A small servo motor hangs through a window in a cast wall and drives a toothed belt. The plate holds the motor to the wall and lets the belt be tightened.

Datum: the motor's axis and the wall's face; x points to the driven pulley.

- Window: x from -34 to 44, y ±33.
- Wall threads: M5 at x = -43 and 53, y = ±22.
- Motor: 60 mm square, 50 mm pilot 3 high, four holes for M5 on a 70 circle in a 7 mm flange. Its screws go in from the motor's side.
- The belt runs 11 mm above the wall, over two of the wall screws. The pulley's rim, 55 across, starts at 10.
- The motor must shift 1.5 mm each way along x.
- Belt pull up to 300 N; motor 1.6 kg.
- Dry, closed chamber. 200 a year.

Height is what is scarce: plate and screw heads must stay under the belt at 11 mm. A 6 mm plate with 2.75 mm button heads comes to 8.75. The same 6 mm hold the motor's M5 threads; a 12 mm screw through the 7 mm flange enters by 5 and does not come out on top.

The plate is 114 x 68 mm, so it spans the window and bears on the wall at both ends. Four slots, 5.5 wide with 3 mm between their end centres, give the 1.5 mm each way. Friction holds the setting: four screws at 3 kN and 0.15 resist 1,800 N against a pull of 300.

The pilot hole is 50.4 mm. It need not centre the motor closely, since the slots set the position anyway.

S235 is stiff enough and takes threads well. Everything is a flat outline, so it is cut by laser, tapped, tumbled and zinc plated.

The model, in CadQuery:

```python
"""Flange motor plate."""

import cadquery as cq

CLEAR = {3: 3.4, 4: 4.5, 5: 5.5, 6: 6.6, 8: 9, 10: 11, 12: 13.5, 16: 17.5}

# AC servo motor 400 W, 60 flange: square flange, pilot, bolt circle and screw
square = 60
pilot = 50
circle = 70
screw = 5

MOTOR_PLATE_T = 6
PLUG_ROOM = 14

# The slots of a motor plate, by which the belt is tightened.
half = square / 2
xs = (-half - 13, half + PLUG_ROOM + 9)
ys = (-(half - 8), half - 8)
slots = [(x, y) for x in xs for y in ys]

plate = (
    cq.Workplane("XY")
    .center((max(xs) + min(xs)) / 2, 0)
    .rect(max(xs) - min(xs) + 18, square + 8)
    .extrude(MOTOR_PLATE_T)
    .edges("|Z")
    .fillet(6)
)
plate = plate.cut(
    cq.Workplane("XY")
    .pushPoints(slots)
    .slot2D(3 + CLEAR[5], CLEAR[5])
    .extrude(MOTOR_PLATE_T)
)
plate = plate.cut(cq.Workplane("XY").circle(pilot / 2 + 0.2).extrude(MOTOR_PLATE_T))
plate = plate.cut(
    cq.Workplane("XY")
    .polarArray(circle / 2, 45, 360, 4)
    .circle(screw / 2)
    .extrude(MOTOR_PLATE_T)
)

result = plate
```
